- Carries the gripper's connections at the back of a robot's outer arm: one M20 signal socket, three M12 air unions and an M12 push button, each 13 mm deep behind.
- Datum: the elbow axis, at the arm's rim.
- Arm: two M4 threads, 49.5 mm behind the axis and 10.5 mm to each side.
- A motor, 60 mm square, stands on the axis and reaches 56 mm up.
- A cable bracket in front of the motor ends in a shelf with its underside 117.1 mm up. Its M4 screws come down 24 mm behind the axis, 13 mm to each side; two M3 screws of the cover come down 25 mm to each side.
- A plastic bezel is screwed on round the connections with two M3 screws, 83 mm up and 27.5 mm to each side.
- Plugs are pulled off with up to 60 N. Once the panel is in place, nuts can't be held from behind.
- 2,000 a year.

The connections need an upright face behind the motor, fixed at foot and top. One bent sheet gives all three, so I laser-cut it from 1.9 mm DC01, bend it into a Z and zinc it.

The foot points outward to its two screws. The upright stands 38 mm behind the axis, 6 mm clear of the motor. It is 32 mm wide at the foot and widens to 68 mm for the connections: the air unions in a row at 70 mm, with socket and button above them at 96 mm.

On its foot alone, a 60 N pull near the top would bend it at about 290 MPa, more than this steel bears. The top therefore turns in as a shelf under the cable bracket's, and the two together bridge the motor as a frame.

Clinch nuts take the screws of shelf, cover and bezel. Each connector's hole has a flat that stops it from turning while its nut is tightened.

The part in OpenSCAD (millimetres):

```openscad
// Tool panel.

$fn = 96;
eps = 0.01;

CLEAR_4 = 4.5;
CLINCH_3 = 4.2;  // shank
CLINCH_4 = 5.4;
SHEET_THICK = 1.9;

function both_sides(points) = [for (p = points, side = [-1, 1]) [p[0], side * p[1]]];
function both_hands(points) = [for (p = points, side = [-1, 1]) [side * p[0], p[1]]];

SIGNAL_SOCKET = 20;
AIR_UNION = 12;
BRACKET_X = 38;
BRACKET_TOE = 54.5;
BRACKET_HIGH = 119;
BRACKET_HALF = 34;
BRACKET_REAR = [[16, 20], [BRACKET_HALF, 50]];
BRACKET_SCREWS = both_sides([[49.5, 10.5]]);
SHELF_END = 16;
SHELF_SCREWS = both_sides([[24, 13]]);
ARM_AIR_AT = [for (k = [-1:1]) [21 * k, 70]];
ARM_HAND_AT = [-8, 96];
BUTTON_AT = [20, 96];
DECK_SCREWS = both_sides([[24, 25]]);
BEZEL_SCREWS = both_hands([[27.5, 83]]);

function arc(centre, r, from, to, steps = 24) =
    [for (i = [0:steps])
        let (a = from + (to - from) * i / steps)
        centre + r * [cos(a), sin(a)]];

// The corners of a right half, followed by those of the left.
function symmetric(half) =
    concat(half, [for (i = [len(half) - 1:-1:0]) [-half[i][0], half[i][1]]]);

// A panel hole with one flat, which clocks its socket.
module keyed_hole(thread) {
    difference() {
        circle(thread / 2 + 0.15);
        translate([0, thread - 0.85])
            square(thread, center = true);
    }
}

module holes_up(points, d, z) {
    for (p = points)
        translate([p[0], p[1], z - eps])
            cylinder(d = d, h = SHEET_THICK + 2 * eps);
}

// A foot that points outward, an upright leg, and a shelf that turns in as far as reach.
module z_bracket(top, reach, flank) {
    t = SHEET_THICK;
    x = BRACKET_X;
    foot_bend = [x + t, 2 * t];
    shelf_bend = [x - 2 * t, top - 2 * t];
    section = concat(
        [[BRACKET_TOE, 0]],
        arc(foot_bend, 2 * t, 270, 180),
        arc(shelf_bend, t, 0, 90),
        [[reach, top - t], [reach, top]],
        arc(shelf_bend, 2 * t, 90, 0),
        arc(foot_bend, t, 180, 270),
        [[BRACKET_TOE, t]]
    );
    difference() {
        intersection() {
            rotate([90, 0, 0])
                linear_extrude(2 * BRACKET_HALF + 2, center = true)
                    polygon(section);
            rotate([90, 0, 90])
                linear_extrude(BRACKET_TOE + 1)
                    polygon(symmetric(concat([[flank[0][0], 0]], flank, [[BRACKET_HALF, top]])));
        }
        holes_up(BRACKET_SCREWS, CLEAR_4, 0);
    }
}

PANEL_TOP = BRACKET_HIGH - SHEET_THICK;
PANEL_HOLES = [[CLINCH_3, DECK_SCREWS], [CLINCH_4, SHELF_SCREWS]];
PANEL_SOCKETS = [[SIGNAL_SOCKET, [ARM_HAND_AT]], [AIR_UNION, concat(ARM_AIR_AT, [BUTTON_AT])]];

difference() {
    z_bracket(PANEL_TOP, SHELF_END, BRACKET_REAR);

    translate([BRACKET_X - SHEET_THICK - eps, 0, 0])
        rotate([90, 0, 90])
            linear_extrude(SHEET_THICK + 2 * eps) {
                for (socket = PANEL_SOCKETS, at = socket[1])
                    translate(at)
                        keyed_hole(socket[0]);
                for (at = BEZEL_SCREWS)
                    translate(at)
                        circle(d = CLINCH_3);
            }

    for (hole = PANEL_HOLES)
        holes_up(hole[1], hole[0], PANEL_TOP - SHEET_THICK);
}
```
